The fingers pull this handle to close a pair of pruning shears. Pivot at the origin, X towards the hand, tool shut, Z = 0 on the jaws' sliding face.

- Blade, Z −3.2 to 0. Tang corners (X, Y, radius): (13, −17, 3), (12, −27.5, 5), (19.5, −31.5, 5), (27.5, −23.5, 8), (41, −19, 4.5), (41, −9.5, 4.5), (18, −10, 8). M4 × 10 screws from −Z, in 4.5 mm holes, at (17.5, −24.5) and (35.5, −15).
- Return spring, 14 mm outside, 12 inside: axis X = 38, seat Y = −6.1, facing +Y.
- Rubber stop on that axis, face at Y = −0.4; meet it after 0.2 mm of bedding.
- Opened by 40°, the handle must stop on the other jaw's edge: R55 about (−28, 29.3), Z above 0.

Fingers pull 200 N at X = 105. A soft grip, moulded on afterwards, must stay put. Outdoor use, 200,000 yearly.

Pocket, seat and stops can all come out of one die, so this is an A380 aluminium casting, painted, parted on Z = 0 with 3° of draft.

The pocket opens to −Z and follows the tang's two lobes with 0.15 mm of play. The screws have 0.25 mm, so the walls carry the pull. The tapped holes run through, and the screws get about 6.8 mm of thread.

The spring post is 5.5 mm high, which puts its top at Y = −0.6, 0.2 mm short of the rubber until the tang has bedded. It tapers to 10.5 mm inside the coil.

The front corner at (10, −17) is rounded to 3.5 mm and lands on the other jaw's edge at 40°, so the open stop costs no extra piece.

Behind the tang the shank is 14 mm thick and about 9 mm deep at X = 70: 200 × 35/130 = 54 MPa, against a yield near 160. A cored slot in the −Z face thins the neck and keys the grip.

The part in CadQuery (millimetres):

```python
"""Blade handle."""

from math import atan2, copysign, cos, degrees, hypot, radians, tan
import cadquery as cq

SCREW_D = 4
BLADE_SCREWS = [(17.5, -24.5), (35.5, -15)]
BLADE_EDGE = [(-58, -13.3, 0.6), (-31.5, -32, 44), (-1, -11.5, 5)]
BLADE_TANG = [BLADE_EDGE[2], (13, -17, 3), (12, -27.5, 5), (19.5, -31.5, 5), (27.5, -23.5, 8), (41, -19, 4.5), (41, -9.5, 4.5), (18, -10, 8), (15, 1, 8)]
HANDLE_T, DRAFT = 14, 3
CROWN = [(0, 0), (0.3, 0.025), (0.6, 0.14), (0.85, 0.42), (1, 1)]  # the edge's section, in shares of the half thickness and of the edge's width
TAIL_X, TAIL_ROUND = 140, 3  # the two corners beyond TAIL_X draw back toward the faces, which rounds the end
BEDDING = 0.2  # the handles stand so much closer at the spring once the tangs have bedded in their pockets
SEAT_X, SEAT_Y = 38, 6 + BEDDING / 2  # the spring's seats
BLADE_HANDLE = ((21.5, -SEAT_Y, 1.5, 0.7), (18.5, -13, 14, 0.7), (10, -17, 3.5, 0.7), (8, -26.5, 9, 1), (17, -35, 7, 2.8), (43, -19, 55, 2.8),
                (90, -21, 150, 2), (126, -16.5, 30, 2.3), (142.5, -22, 2.5, 1.7), (146.5, -18, 2.2, 1.5), (129, -10, 35, 2.3), (98, -13, 150, 2.3),
                (70, -11.5, 60, 1.8), (50, -SEAT_Y, 30, 0.7))
POCKET_PLAY = 0.15  # at the floor, for a blanked tang in a cast pocket: it beds against the walls, which carry the cutting moment
BLADE_POCKET = [(*BLADE_TANG[0][:2], 1), *BLADE_TANG[1:-1], (*BLADE_TANG[-1][:2], 1)]
BLADE_CORE = ((46, -13), (68, -15.5))
CORE_W, CORE_DEPTH, CORE_R, CORE_DRAFT = 3.4, 6.8, 0.8, 4
POST_D, POST_TOP_D, POST_ROOT = 11.8, 10.5, 1  # the spring's end turns fit the posts' roots
BLADE_POST_H = 5.5
POST_PEAK = 0.1
BUMPER_HOLE = 4.5


def directions(corners):
    """Each corner's point with the directions of the sides before and after it."""
    points = [cq.Vector(c[0], c[1], 0) for c in corners]
    return [
        (p, (p - points[k - 1]).normalized(), (points[(k + 1) % len(points)] - p).normalized())
        for k, p in enumerate(points)
    ]


def outline(corners, z):
    """The closed line through corners (x, y, radius) at height z."""
    line = cq.Workplane("XY", origin=(0, 0, z))
    for k, (p, u, v) in enumerate(directions(corners)):
        radius, half_turn = corners[k][2], u.getAngle(v) / 2
        start = p - u * (radius * tan(half_turn))
        middle = p + (v - u).normalized() * (radius * (1 / cos(half_turn) - 1))
        end = p + v * (radius * tan(half_turn))
        line = line.lineTo(start.x, start.y) if k else line.moveTo(start.x, start.y)
        line = line.threePointArc((middle.x, middle.y), (end.x, end.y))
    return line.close().val()


def inset(corners, depths):
    """The same corners, each moved inward by its depth."""
    moved = []
    for (p, u, v), corner, depth in zip(directions(corners), corners, depths):
        p = p + cq.Vector(0, 0, 1).cross(u + v) * (depth / (1 + u.dot(v)))
        moved.append((p.x, p.y, corner[2] - depth * copysign(1, u.cross(v).z)))
    return moved


def drawn_back(corners, at_tail, distance):
    """The two corners of a handle's end, each moved back along its side."""
    first, moved = at_tail.index(True), list(corners)
    for k, neighbour in ((first, first - 1), (first + 1, first + 2)):
        p = cq.Vector(*corners[k][:2], 0)
        p = p + (cq.Vector(*corners[neighbour][:2], 0) - p).normalized() * distance
        moved[k] = (p.x, p.y, corners[k][2])
    return moved


def handle_body(corners):
    """A handle with drafted, rounded sides, parted on Z = 0."""
    levels = []
    for rise, share in CROWN:
        z = rise * HANDLE_T / 2
        level = inset(corners, [c[3] * share + z * tan(radians(DRAFT)) for c in corners])
        levels.append(outline(drawn_back(level, [c[0] > TAIL_X for c in corners], TAIL_ROUND * share), z))
    return cq.Workplane(obj=cq.Solid.makeLoft(levels)).mirror("XY", union=True)


def pocket(corners):
    """The drafted room for a tang, open toward -Z."""
    levels = [
        outline(inset(corners, [-POCKET_PLAY - z * tan(radians(DRAFT))] * len(corners)), -z)
        for z in (0, HANDLE_T / 2 + 1)
    ]
    return cq.Workplane(obj=cq.Solid.makeLoft(levels, True))


def core(ends):
    """The drafted slot between two points of a handle's far face."""
    (x0, y0), (x1, y1) = ends
    return (
        cq.Workplane("XY", origin=((x0 + x1) / 2, (y0 + y1) / 2, -HANDLE_T / 2 - 1))
        .slot2D(hypot(x1 - x0, y1 - y0) + CORE_W, CORE_W, degrees(atan2(y1 - y0, x1 - x0)))
        .extrude(CORE_DEPTH + 1, taper=CORE_DRAFT)
        .faces(">Z")
        .edges()
        .fillet(CORE_R)
    )


def spring_post(post_h):
    """The post on the spring's seat, pointing at the other handle."""
    return (
        cq.Workplane("XY", origin=(SEAT_X, -SEAT_Y, 0))
        .polyline([
            (0, -POST_ROOT),
            (POST_D / 2, -POST_ROOT),
            (POST_TOP_D / 2, post_h - POST_PEAK),
            (BUMPER_HOLE / 2 + 0.2, post_h),
            (0, post_h),
        ])
        .close()
        .revolve(360, (0, 0, 0), (0, 1, 0))
    )


def blade_casting():
    """The handle as it leaves the die: with its spring post, the tang's pocket and the cored slot."""
    return (
        handle_body(BLADE_HANDLE)
        .union(spring_post(BLADE_POST_H))
        .cut(pocket(BLADE_POCKET))
        .cut(core(BLADE_CORE))
    )


# tapped M4
screw_holes = cq.Workplane("XY").pushPoints(BLADE_SCREWS).circle(SCREW_D / 2).extrude(HANDLE_T, both=True)

result = blade_casting().cut(screw_holes)
```
